This is the clockwise propeller (seen from above) of a four-rotor sprayer. It has to lift 68 N at 2,900 rpm for about 2.4 N m, and 120 N at 3,900 rpm.

It stands on a flat seat 36 mm across. From that face a 10.03 mm shaft end rises 4.5 mm, level with the surface on which a 36 mm clamping plate lies. Four M3 screws sit on a 24 circle at 45°, 135°, 225° and 315°. A 3 mm pin, 3 high, stands at radius 14 and 106°; the blades point to 0° and 180°. A 38 mm cap must sink into the hub.

The nearest rotor's centre is 960 mm away; keep 200 mm between the discs. It flies in sun, dust and spray. We use 600 a year.

The spacing allows 760 mm; I take 712 mm, which leaves 248 mm between discs. One moulding in 30% glass-filled nylon gives blades and hub together. Each is then balanced on its bore to 9 g mm, by sanding the heavy blade's underside.

The blades are about 75 mm wide at a radius of 120 mm. They twist to 11° at 254 mm, a pitch of 2π x 254 x tan 11° = 310 mm. Lift and torque need a thrust stand.

At the peak each blade carries 60 N. Acting near 250 mm, it bends the root at 48 mm with 12 N m, so the root is about 9 mm deep there and 10 mm at the hub. That is thick for moulding. Four round-bottomed flutes, 2.2 mm wide, run along its underside and leave 4.3 mm of skin in the blade, but only about 2.4 mm to the pocket's corner where they end under the hub's rim. They follow the stress and run out at both ends, so they cut no notch across it.

The hub's floor is 4.5 mm thick, in a 40 mm pocket that takes plate and cap. Its single pin hole, at 106° and radius 10, fits only the clockwise seat, and only right way up. At radius 14 it would also fit the anticlockwise seat upside down: the hole comes to 74°, where that seat has its pin, and the pocket passes over the 36 mm seat. The propeller would then push down and tip the craft over at take-off. At radius 10 the hole lies 4 mm from that pin, which meets solid floor: 4 - 1.7 - 1.5 = 0.8 mm is left between their edges. I ask the seat's designer to move the clockwise seat's pin from radius 14 to radius 10, still at 106°, and to leave the anticlockwise one at 14. This propeller doesn't go onto a clockwise seat with its pin still at 14.

The part in FreeCAD (millimetres):

```python
"""Clockwise propeller."""

import math
import FreeCAD as App
import Part
from FreeCAD import Vector

CLEAR = {3: 3.4, 4: 4.5, 5: 5.5}  # clearance holes
PROP_BOLTS = 24
KEY_R = 10  # the anticlockwise seat's pin stands at 14, so that this hole misses it upside down too
KEY_SKEW = 16
HUB_D, HUB_H, HUB_R, HUB_FLOOR, HUB_POCKET = 48, 11, 2, 4.5, 40
HUB_BORE = 10.2
BLADE = [(6, 23, -23, 5.5, 0, 10), (28, 20, -20, 5.5, 1, 10), (48, 17, -18, 5.5, 12, 9), (69, 25, -30, 5.5, 21, 6), (90, 31, -43, 5.5, 22, 4.5),
         (120, 31, -44, 5.5, 20, 4.5), (156, 29, -39, 6, 16.5, 4.3), (205, 25, -33, 6.5, 13, 4), (254, 22, -26, 7, 11, 3.5), (302, 18, -19, 8, 9.5, 3),
         (336, 15, -14, 8.5, 8.5, 2.5), (352, 13, -12, 9, 8, 2.2), (356, 6, -6, 9, 8, 1.8)]
BLADE_EDGE, BLADE_CAMBER = 1, 0.05
FLUTES, FLUTE_W, FLUTE_FROM, FLUTE_TO, ROOT_SKIN = (0.14, 0.31, 0.48, 0.65), 2.2, 20, 80, 4.3  # under the root, at these parts of the chord; they run out at both ends


def tan(degrees):
    return math.tan(math.radians(degrees))


def ring(diameter, count, start=0):
    turns = [math.radians(start + k * 360 / count) for k in range(count)]
    return [(diameter / 2 * math.cos(t), diameter / 2 * math.sin(t)) for t in turns]


def blended(points, reaches, steps):
    """Points along a polyline whose corners are eased."""
    out = [points[0]]
    for a, b, c, (back, on) in zip(points, points[1:], points[2:], reaches):
        out += [b + (a - b) * (back * (1 - t) ** 2) + (c - b) * (on * t * t) for t in steps]
    return out + [points[-1]]


def key_place(hand):
    return ring(2 * KEY_R, 1, 90 - hand * KEY_SKEW)[0]


def blade_stations():
    spans = [blended([Vector(row[0], row[k], 0) for row in BLADE], [(0.5, 0.5)] * len(BLADE), (0.25, 0.75)) for k in range(1, 6)]
    return [(points[0].x, *(p.y for p in points)) for points in zip(*spans)]


def blade_line(station, part, face, hand=1):
    """A point of a blade's section, part of the way from leading to trailing edge; face 1 is the back, -1 the underside, 0 the camber line."""
    r, lead, trail, height, twist, thick = station
    y, inside = lead + (trail - lead) * part, min(max(part, 0), 1)
    body = 2.6 * math.sqrt(inside) * (1 - inside) * (thick - BLADE_EDGE) + BLADE_EDGE
    camber = 4 * BLADE_CAMBER * (lead - trail) * inside * (1 - inside) * min(twist / 6, 1)
    return Vector(r, hand * y, height + y * tan(twist) + camber - 0.6 * BLADE_CAMBER * (lead - trail) * min(twist / 6, 1) + face * body / 2)


def root_flute(part, hand):
    """Narrow, round-bottomed and along the stress, so that it evens the wall and leaves no notch across the root."""
    stations = [s for s in blade_stations() if HUB_D / 2 < s[0] < FLUTE_TO]
    floors = [blade_line(s, part, 1, hand) - Vector(0, 0, ROOT_SKIN) for s in stations[:-1]]
    floors.append(blade_line(stations[-1], part, -1, hand) - Vector(0, 0, 0.5))
    y, z = floors[0].y, floors[0].z
    sections, r = [], FLUTE_W / 2
    for floor in [Vector(math.sqrt(reach ** 2 - y ** 2), y, height) for reach, height in ((FLUTE_FROM, -0.5), (HUB_D / 2, z))] + floors:
        a, b, c, d = [floor + Vector(0, way * (r + down * tan(1.5)), -r - down) for way, down in ((-1, 8), (-1, 0), (1, 0), (1, 8))]
        sections.append(Part.Wire([Part.LineSegment(a, b).toShape(), Part.Arc(b, floor, c).toShape(),
                                   Part.LineSegment(c, d).toShape(), Part.LineSegment(d, a).toShape()]))
    return Part.makeLoft(sections, True, True)


def both_sides(shape):
    return [shape, shape.rotated(Vector(0, 0, 0), Vector(0, 0, 1), 180)]


def through_hole(diameter, x=0, y=0):
    return Part.makeCylinder(diameter / 2, 3 * HUB_H, Vector(x, y, -HUB_H))


hand = -1

sections = []
for station in blade_stations():
    back, under = Part.BSplineCurve(), Part.BSplineCurve()
    for curve, face in ((back, 1), (under, -1)):
        curve.interpolate(Points=[blade_line(station, (k / 8) ** 2, face, hand) for k in range(9)], Parameters=[float(k) for k in range(9)])
    sections.append(Part.Wire([back.toShape(), Part.LineSegment(back.EndPoint, under.EndPoint).toShape(),
                               under.toShape(), Part.LineSegment(under.StartPoint, back.StartPoint).toShape()]))
blade = Part.makeLoft(sections, True, False, False, 8)

lean = HUB_H / 2 * tan(2)
outline = [(0, 0), (HUB_D / 2 - lean, 0), (HUB_D / 2, HUB_H / 2), (HUB_D / 2 - lean, HUB_H), (0, HUB_H), (0, 0)]
profile = Part.Face(Part.makePolygon([Vector(x, 0, z) for x, z in outline]))
hub = profile.revolve(Vector(0, 0, 0), Vector(0, 0, 1), 360)
rims = [e for e in hub.Edges if isinstance(e.Curve, Part.Circle) and abs(e.CenterOfMass.z - HUB_H / 2) > HUB_H / 4]
hub = hub.makeFillet(HUB_R, rims)

prop = hub.fuse(both_sides(blade)).removeSplitter()
prop = prop.cut([flute for part in FLUTES for flute in both_sides(root_flute(part, hand))])
prop = prop.cut(Part.makeCone(HUB_POCKET / 2, HUB_POCKET / 2 + 2 * lean, HUB_H, Vector(0, 0, HUB_FLOOR)))
holes = [through_hole(HUB_BORE)]
holes += [through_hole(CLEAR[3], x, y) for x, y in ring(PROP_BOLTS, 4, 45) + [key_place(hand)]]
prop = prop.cut(holes)

result = prop.removeSplitter()
Part.show(result)
```
